At each end of a servo motor's core, something has to keep the end turns off the earthed frame, hold liquid epoxy while it sets and, at one end, carry a 51 mm round connection board. Heights count from the core's end face: the turns reach 24.94 mm from the axis and 6.1 mm high, and slot liners reach 25.3 mm from the axis but stand only 2 mm high. One piece must suit both ends: at the rear the frame's bore is 52.8 mm, and at the front a 52 mm bore begins 3.5 mm from the core. The winding is class F on a 240 V supply; 60,000 a year.

There is about 1 mm between the turns and the metal around them, so this is a thin stepped sleeve with a 0.85 mm wall. PPS-GF40 fills such a wall and stands class F heat.

The foot has a 50.9 mm bore for 2.2 mm of height, which clears the slot liners. Above it the bore closes to 50 mm, just outside the end turns. The outside steps in as well, 3.05 mm up, from 52.6 to 51.7 mm. The foot therefore fits the 52.8 mm frame, and the upper part enters the 52 mm bore that starts at 3.5 mm.

At 6.4 mm high it stands 0.3 mm above the turns, and its top edge gives the 51 mm board a ledge about 0.5 mm wide all round. Each surface has 0.04 mm of draft, and the mould parts at the face that stands on the core, so a plain two-plate tool is enough.

CAD program (build123d, mm):

```python
"""End insulator."""

from build123d import *

INSULATOR_H, INSULATOR_WALL, INSULATOR_BORE, INSULATOR_FOOT_BORE, INSULATOR_FOOT_H = 6.4, 0.85, 50, 50.9, 2.2


def half_section(points):
    """A closed (radius, z) outline, to be revolved about z."""
    with BuildSketch(Plane.XZ) as sketch:
        with BuildLine():
            Polyline(*points, close=True)
        make_face()
    return sketch.sketch


bore, foot, step, draft = INSULATOR_BORE / 2, INSULATOR_FOOT_BORE / 2, INSULATOR_FOOT_H + INSULATOR_WALL, 0.04
with BuildPart() as insulator:
    revolve(half_section([(foot + draft, 0), (foot + INSULATOR_WALL + draft, 0), (foot + INSULATOR_WALL, step), (bore + INSULATOR_WALL + draft, step),
                          (bore + INSULATOR_WALL, INSULATOR_H), (bore, INSULATOR_H), (bore + draft, INSULATOR_FOOT_H), (foot, INSULATOR_FOOT_H)]), Axis.Z)

result = insulator.part
```
